A distance-measuring wheel on a pipe robot hangs on a sprung fork. This is the pin that the fork swings on.

- The fork's two plates have 10 mm holes, and their outer faces are 44 mm apart.
- Between them the pin runs in two plastic bushes of 10.03 mm bore, each 15 mm long.
- Swing: 47° in all, back and forth over every weld bead.
- Load: up to 150 N from the springs and the wheel.
- It must come out by hand tools for service, from one side, and must not work loose.
- Water and silt get at it.
- Fifteen a year.

The pin has to turn freely, stay put and not rust. I turn it from 304 stainless bar to 9.94 mm, which gives 0.09 mm of play in the bushes.

One end has a head 15 mm across and 2.5 thick. The other has a groove 8 mm in diameter for a standard DIN 6799 clip. The groove starts 44.1 mm from the head and is 1.05 wide for a clip 1 mm thick, so the fork has 0.15 mm of end play and is not pinched. Beyond it 3 mm of pin remains to back the clip, with a chamfer for getting in. To take the pin out, the fitter pulls the clip and pushes.

The load is slight. 150 N on two bushes of 10 × 15 mm is 0.5 MPa, so soft stainless wears slowly enough, and hardening would add a step for nothing.

The model, in FreeCAD:

```python
"""Odometer pin."""

import FreeCAD as App
import Part
from FreeCAD import Vector

PIN_D = 10
FORK_T = 5
FORK_IN = 17
CLIP_GROOVE = (8, 1.05)  # DIN 6799 size 8


def half_section(*points):
    """The section of a turned piece: corners as (radius, z), or (radius, z, chamfer)."""
    corners = [Vector(point[0], 0, point[1]) for point in points]
    outline = []
    for k, point in enumerate(points):
        here = corners[k]
        if len(point) == 2:
            outline.append(here)
        else:
            for other in (corners[k - 1], corners[(k + 1) % len(points)]):
                outline.append(here + (other - here).normalize() * point[2])
    return Part.Face(Part.makePolygon(outline + [outline[0]]))


ODO_GRIP = 2 * (FORK_IN + FORK_T) + 0.1
grip = ODO_GRIP

r, neck, past = (PIN_D - 0.06) / 2, CLIP_GROOVE[0] / 2, grip + CLIP_GROOVE[1]
section = half_section((0, 2.5), (7.5, 2.5, 0.5), (7.5, 0), (r, 0), (r, -grip), (neck, -grip), (neck, -past), (r, -past), (r, -grip - 4, 0.8), (0, -grip - 4))
pin = section.revolve(Vector(0, 0, 0), Vector(0, 0, 1), 360)

result = pin
Part.show(result)
```
